- Rear wall of a sprayer's electrical box. It carries the units, leads their heat out and keeps water out (IP54).
- It closes a 656 × 294 mm opening in a 2 mm steel box.
- Datum: its middle; (right, up) in mm, seen from behind, outside the box.
- Mounting, M6: (±300, −104), (±300, 81).
- M4 screw pairs, side by side, as middle and spacing: drivers (±185, −19) 148; converter (175, 76) 68; contactor (0, −84) 64; main fuse (−42, −29) 64; stop relay (42, −24) 64; fuse holders (−160, 71) 74 and (257, 56) 68; receiver (103, 61) 44; tilt sensor (60, 113) 44; resistor (0, −118) 44.
- Circuit board on M3 standoffs: (±65, 14), (±65, 88).
- Cable glands M32: (±70, −107), (±207, −107). Battery sockets M20: (±120, −107).
- 300 a year.

Twenty-six small screws decide the thickness. Loose nuts behind the wall would need hands on both sides. In 4 mm plate an M4 thread has more than five turns and an M3 eight, so the plate itself is the nut.

The same thickness spreads the drivers' heat over the whole wall, whose rear face stands in the open air. Aluminium would conduct better, but could not be welded into the steel box. A weld all round is the surest seal.

The blank is 655.6 × 293.6 mm, so it drops into the opening with 0.2 mm all round. The laser cuts the outline and the large holes: 6.6 mm for the mounting bolts, 32.5 for the glands and 20.5 for the sockets. The small holes are drilled and tapped. The cables that pass this wall do so in one low row.

CAD program (FreeCAD, mm):

```python
"""Box back."""

import FreeCAD as App
import Part
from FreeCAD import Vector

SIDES = (-1, 1)  # left, right
CLEAR = {3: 3.4, 4: 4.5, 5: 5.5, 6: 6.6, 8: 9, 10: 11, 12: 13.5}  # clearance holes
HOOP_Y = 300
BOX_W = 660
BOX_Z = (300, 598)
BOX_T = 2
BACK_T = 4
BOX_MID, BOX_H = sum(BOX_Z) / 2, BOX_Z[1] - BOX_Z[0]
BOX_BOLT_ZS = (345, 530)
UNITS = {"Motor driver": ((160, 100), ((-185, 430), (185, 430))), "Converter": ((80, 50), ((175, 525),)),
         "Contactor": ((76, 44), ((0, 365),)), "Fuse holder": ((86, 24), ((-160, 520),)), "Receiver": ((56, 30), ((103, 510),)),
         "Precharge resistor": ((56, 18), ((0, 331),)), "Main fuse": ((76, 48), ((-42, 420),)), "Stop relay": ((76, 34), ((42, 425),)),
         "Tilt sensor": ((56, 30), ((60, 562),)), "Socket fuses": ((80, 24), ((257, 505),))}  # footprint and places
UNIT_EAR = 6
BOARD = (140, 84)
BOARD_Z = 500
BOARD_HOLE_IN = 5
LEAD_Y = 70
SUPPLY_Y = 120
PHASE_Y = 207
GLAND_Z = 342
GLAND_D = 32
GLAND_YS = (-PHASE_Y, -LEAD_Y, LEAD_Y, PHASE_Y)
INLET_D = 20


def holes(points, d, start, end):
    """Holes between two heights over the YZ plane."""
    return [Part.makeCylinder(d / 2, end - start, Vector(start, y, z), Vector(1, 0, 0)) for y, z in points]


BOX_BOLTS = [(s * HOOP_Y, z - BOX_MID) for s in SIDES for z in BOX_BOLT_ZS]
UNIT_SCREWS = [(y + s * (size[0] / 2 - UNIT_EAR), z - BOX_MID) for size, places in UNITS.values() for y, z in places for s in SIDES]
BOARD_HOLES = [(u * (BOARD[0] / 2 - BOARD_HOLE_IN), v * (BOARD[1] / 2 - BOARD_HOLE_IN)) for u in SIDES for v in SIDES]
STANDOFFS = [(u, v + BOARD_Z - BOX_MID) for u, v in BOARD_HOLES]


def make_box_back():
    """Welded into the body all round; it carries the units and leads their heat out."""
    w, h = BOX_W - 2 * BOX_T - 0.4, BOX_H - 2 * BOX_T - 0.4
    piece = Part.makeBox(BACK_T, w, h, Vector(-BACK_T, -w / 2, -h / 2))
    piece = piece.makeFillet(2, [e for e in piece.Edges if abs(e.Length - BACK_T) < 1e-6])
    cutters = []
    for points, d in ((BOX_BOLTS, CLEAR[6]), (UNIT_SCREWS, 4), (STANDOFFS, 3), ([(y, GLAND_Z - BOX_MID) for y in GLAND_YS], GLAND_D + 0.5),
                      ([(s * SUPPLY_Y, GLAND_Z - BOX_MID) for s in SIDES], INLET_D + 0.5)):
        cutters += holes(points, d, -BACK_T, 0)
    return piece.cut(cutters)


result = make_box_back()
Part.show(result)
```
